- Holds the M12 plug of a clamp's sensor unit and turns its lead by 90° into a plastic housing. 1,500 a year.
- Datum: the foot, resting on the housing, and the face that takes the plug.
- Plug: M8 × 1 tail, 9 mm long, sealed by an 8 × 1 mm O-ring. Its axis is 10.5 mm above the foot.
- Beside the elbow, 11 mm from the plug's axis, stands the housing's flat wall. A 6 mm lead hole enters it 12.5 mm behind the plug's face and 10.5 mm up, sealed by a 7 × 1 mm O-ring.
- An M3 insert lies in that wall, 5 mm behind the face and 4 mm up. The wall's foot has a 1 mm radius.
- Room: 20.5 mm high, 20.5 mm long, 33 mm out from the wall. From 10 mm behind the plug's face a screw boss, 2.5 mm high with upright corners rounded by 3 mm and a 1 mm radius round its foot, stands on the housing 22.7 mm out from the wall. Its M3 screw is tightened from above with the elbow in place; the washer begins 23.5 mm out from the wall, and the head reaches 6 mm above the housing.
- Cables get pulled; spatter and dust.

A pulled cable loads the plug's thread, so the elbow is metal: 6061-T6, sawn from bar, milled and anodised. At this volume a block drilled from two sides needs no die.

The block is 18 × 22 × 20 mm, with the plug's axis in the middle of its width. The plug's hole is tapped 10.5 mm deep for the 9 mm tail and drilled on to 15 mm. There it meets a 6 mm hole from the wall side, and the lead turns the corner.

Both O-rings lie in recesses 0.75 mm deep, so a 1 mm cord is squeezed by a quarter when the faces close. One long M3 screw crosses the block into the insert and presses it sideways against the wall, which closes the lead's seal.

The foot's edge beside the wall has a 1 mm bevel; without it the block would ride up on the radius there. The foot's far end is rounded by 8 mm, which lifts it over the radius round the screw boss; the block passes the boss itself by 0.7 mm and the washer on it by 1.5 mm.

CAD program (CadQuery, mm):

```python
"""Elbow. x = 0 is the face for the plug and z = 0 the foot."""

import math
import cadquery as cq

DRILL_POINT = 140
CLEARANCE = {3: 3.4, 5: 5.5, 6: 6.6, 10: 11}
CASE_WALL = 2
CASE_COVE = CASE_WALL / 2
ELBOW_START, ELBOW_L, ELBOW_W, ELBOW_H, ELBOW_R = 49.5, 18, 22, 20, 8
ELBOW_SCREW, PLUG_AXIS = (5, 4), 10.5  # from the elbow's near face and its foot
LEAD_HOLE_D, LEAD_HOLE_X = 6, 62  # through the housing's wall, against which the elbow's screw squeezes the O-ring; measured along the clamp like ELBOW_START, so only their difference counts here
ELBOW_RING_DEEP = 0.75
ELBOW_RING_SEAT = 9.2
M12_RING_SEAT = 10.6
M12_TAIL_D = 8
M12_TAIL_PITCH = 1
M12_TAPPED = 10.5
M12_DRILLED = 15


def blind_hole(thread, core, tapped, drilled):
    """A tapped or drilled hole down from z = 0, ending in the drill's point."""
    point = core / 2 / math.tan(math.radians(DRILL_POINT / 2))
    drill = (
        cq.Workplane("XZ")
        .polyline([(0, 0), (core / 2, 0), (core / 2, -drilled), (0, -drilled - point)])
        .close()
        .revolve(360, (0, 0, 0), (0, 1, 0))
    )
    return drill.union(cq.Workplane("XY").circle(thread / 2).extrude(-tapped))


elbow = (
    cq.Workplane("XY")
    .box(ELBOW_L, ELBOW_W, ELBOW_H, centered=(False, True, False))
    .edges(">X and <Z")
    .fillet(ELBOW_R)
)

# a bevel clears the radius at the foot of the housing's wall
elbow = elbow.cut(
    cq.Workplane("YZ")
    .polyline([(ELBOW_W / 2 - CASE_COVE, 0), (ELBOW_W / 2, 0), (ELBOW_W / 2, CASE_COVE)])
    .close()
    .extrude(ELBOW_L)
)

elbow = elbow.cut(
    blind_hole(M12_TAIL_D, M12_TAIL_D - M12_TAIL_PITCH, M12_TAPPED, M12_DRILLED)
    .rotate((0, 0, 0), (0, 1, 0), -90)
    .translate((0, 0, PLUG_AXIS))
).cut(
    cq.Workplane("YZ", origin=(0, 0, PLUG_AXIS))
    .circle(M12_RING_SEAT / 2)
    .extrude(ELBOW_RING_DEEP)
)

lead_hole = (LEAD_HOLE_X - ELBOW_START, ELBOW_W / 2, PLUG_AXIS)
elbow = elbow.cut(
    blind_hole(LEAD_HOLE_D, LEAD_HOLE_D, 1, ELBOW_W / 2)
    .rotate((0, 0, 0), (1, 0, 0), -90)
    .translate(lead_hole)
).cut(
    cq.Workplane("XZ", origin=lead_hole)
    .circle(ELBOW_RING_SEAT / 2)
    .extrude(ELBOW_RING_DEEP)
)

elbow = elbow.cut(
    cq.Workplane("XZ", origin=(ELBOW_SCREW[0], 0, ELBOW_SCREW[1]))
    .circle(CLEARANCE[3] / 2)
    .extrude(ELBOW_W, both=True)
)

result = elbow
```
